- Bearing for two parts of a watch's winding work that turn on one post.
- Datum: floor of the plate's recess.
- Post: nickel silver, 2.96 mm across, 1.1 mm high, tapped M1.6.
- Crown wheel: hardened steel, bore 4.2 mm, from 0.1 to 0.9 mm.
- Rocking bar above it: bore 4.2 mm, from 0.9 to 1.15 mm round the post.
- One screw with a head 5.4 mm across and 0.4 mm high holds everything down. It must be fully tight while wheel and bar still turn.
- Dial underside at 1.65 mm.
- Load: up to 180 N sideways from the wheel's teeth when the owner overwinds; slow turning, a little oil.
- 10,000 a year.

The screw has to clamp something other than the moving parts. I make the bush 1.2 mm high: 0.1 mm more than the post, so the head lands on the bush, and 0.05 mm above the bar, so the bar stays free. The head then ends at 1.6 mm, just under the dial.

A hardened wheel would wear the nickel silver post, so the bush is steel, 42CrMo4, turned from bar and reamed. Outside it is 4.16 mm, for 0.04 mm of play in wheel and bar. Inside it is 3.0 mm, which slips over the post. That leaves a wall of 0.58 mm, backed by the post. With 180 N on 4.16 × 0.8 mm the wheel presses at 54 MPa, little for steel at this speed. Both outer edges have a 0.08 mm chamfer to lead the wheel on.

The model, in FreeCAD:

```python
"""Rocker bush. The steel bearing of crown wheel and rocking bar.

The floor of the plate's recess, on which it stands, lies at z = 2.55 (DEEP_Z) here.
"""

import FreeCAD as App
import Part
from FreeCAD import Vector

PLAY = 0.04
LEAD = 0.08
DEEP_Z = 2.55
ROCKER_POST = 3
BUSH_D = 4.2
BUSH_Z = 3.75

base = Vector(0, 0, DEEP_Z)
height = BUSH_Z - DEEP_Z

bush = Part.makeCylinder((BUSH_D - PLAY) / 2, height, base)
rims = [e for e in bush.Edges if isinstance(e.Curve, Part.Circle)]
bush = bush.makeChamfer(LEAD, rims)

result = bush.cut(Part.makeCylinder(ROCKER_POST / 2, height, base))
Part.show(result)
```
